A servo drive has a row of small setting switches behind a window in its upper side, and the user needs a marked field round it. This part is that field.

It goes on a flat, painted aluminium surface, 17 mm long from front to back and 34 mm wide. Measured from the front edge and the centre line of that surface, the window's centre is 7 mm back and 2 mm to the left. The window is 6 mm from front to back and 17 mm wide, with corner radii of 0.8, and it must stay fully open for a fingertip or a pen.

There is no load beyond rubbing and wiping. The surface may reach 70 °C. We fit one to each of 20,000 drives a year.

Wiping and 70 °C suit a polyester film better than paper. It is PET, 0.2 thick, self-adhesive, and cut with its window in one stroke of a steel-rule die.

The outline is 15 × 28, which leaves a margin on the 17 × 34 surface for placing it by hand. Corners have a radius of 1, so they lift less easily than sharp ones.

The opening is the housing's window with 0.5 of play all round: 7 × 18 with 1.3 corners. It sits off centre in the film, 1.5 toward the front and 2 to the left. That leaves a band 5.5 wide behind the opening and 2.5 in front, so the switch markings have their room on the rear side. The uneven bands also show which way round the label goes.

The play is for placing by hand: with an opening of just 6 × 17, a film placed 0.5 out would cover a strip of the window 0.5 wide, and the window must stay fully open.

CAD program (CadQuery, mm):

```python
"""Switch label.

The origin is the middle of the film's underside, on the surface's centre line and 8.5 behind its front edge; x runs to the rear, y to the left.
WINDOW_AT and the last figure of SWITCH_LABEL are stations along the drive, on which the surface's front edge is at 87.
"""

import cadquery as cq

WINDOW_X, WINDOW_AT, WINDOW_L, WINDOW_W, WINDOW_R = -2, 94, 17, 6, 0.8
FILM, FILM_R = 0.2, 1
SWITCH_LABEL = (15, 28, 95.5)
WINDOW_PLAY = 0.5  # all round, for placing by hand

window = (
    cq.Workplane("XY")
    .box(WINDOW_W + 2 * WINDOW_PLAY, WINDOW_L + 2 * WINDOW_PLAY, FILM, centered=(True, True, False))
    .edges("|Z")
    .fillet(WINDOW_R + WINDOW_PLAY)
    .translate((WINDOW_AT - SWITCH_LABEL[2], -WINDOW_X, 0))
)

label = (
    cq.Workplane("XY")
    .box(*SWITCH_LABEL[:2], FILM, centered=(True, True, False))
    .edges("|Z")
    .fillet(FILM_R)
    .cut(window)
)

result = label
```
